- Steadies ten tall capacitors on a circuit board against the shocks of a circuit breaker, from inside a steel cover.
- Datum: the board's centre.
- Nine cans of 35 mm diameter: at x = −79, −42, −5 and 32 mm in two rows, y = 16 and 53 mm, and one at (69, 55) mm.
- One can of 25 mm at (−10, −17) mm.
- Gap between can tops and cover: 6.9 mm.
- Four feet behind the board, at x = −60 and 14 mm, y = −2 and 35 mm, back it against the steel panel.
- Each can has a pressure vent in the middle of its top, which must stay free; the outer 5 mm may be touched.
- A lamp at (56, 37) mm shines through the cover.
- Space inside the cover: 208 × 170 mm.
- Flame-retardant, electrically insulating. 1,200 a year.

Soft silicone foam suits this job: it insulates, is flame-retardant, and takes up height differences between the cans. A 10 mm sheet in a 6.9 mm gap is squeezed by 3.1 mm, so it always presses on the rims. At about 0.04 N/mm² on 4,550 mm² of rims this makes some 180 N, which the board bears because four feet back it.

One steel-rule die cuts the outline and every hole at once. The pad is the sum of ten squares, each 4 mm wider than its can. The squares overlap, so all ten cans share one piece, which is placed once and sticks to the cover by its own adhesive.

Over each can a hole leaves the vent free, 25 mm across for the large cans and 15 mm for the small one. The foam then touches only the outer 5 mm of the rim. A 9 × 8 mm notch about the lamp keeps its light clear, at least 1.5 mm off the cover's 5 mm window. A notch of 15 × 10 mm would leave a web of only 1.9 mm beside the vent hole at (69, 55) mm, too thin to cut cleanly in a 10 mm sheet of soft foam; this one leaves 4.2 mm. Corners are rounded by 0.8 mm.

The part in CadQuery (millimetres):

```python
"""Capacitor pad. Stuck into the control cover, it grips the cans by their rims and leaves their vents and the lamp free.
x and y run from the board's centre; z = 0 is the face on the cans, and the face at z = 10 carries the adhesive."""

import cadquery as cq

LAMP, LAMP_WINDOW = (56, 37), 5  # it glows while the capacitors are charged
BANK_CANS, BANK_CAN_D = [(37 * k - 79, y) for y in (16, 53) for k in range(4)] + [(69, 55)], 35  # the closing capacitors
TRIP_CAN = (-10, -17)
TRIP_CAN_D = 25
CAN_RIM = 5
PAD_T = 10

PAD_VENTS = [(place, BANK_CAN_D - 2 * CAN_RIM) for place in BANK_CANS] + [(TRIP_CAN, TRIP_CAN_D - 2 * CAN_RIM)]

pad = cq.Workplane("XY")
for place, vent in PAD_VENTS:
    side = vent + 2 * CAN_RIM + 4
    pad = pad.union(cq.Workplane("XY").center(*place).rect(side, side).extrude(PAD_T))

pad = pad.cut(cq.Workplane("XY").center(*LAMP).rect(LAMP_WINDOW + 4, LAMP_WINDOW + 3).extrude(PAD_T))  # leaves a web of 4.2 beside the nearest vent
pad = pad.edges("|Z").fillet(0.8)

for place, vent in PAD_VENTS:
    pad = pad.cut(cq.Workplane("XY").center(*place).circle(vent / 2).extrude(PAD_T))

result = pad
```
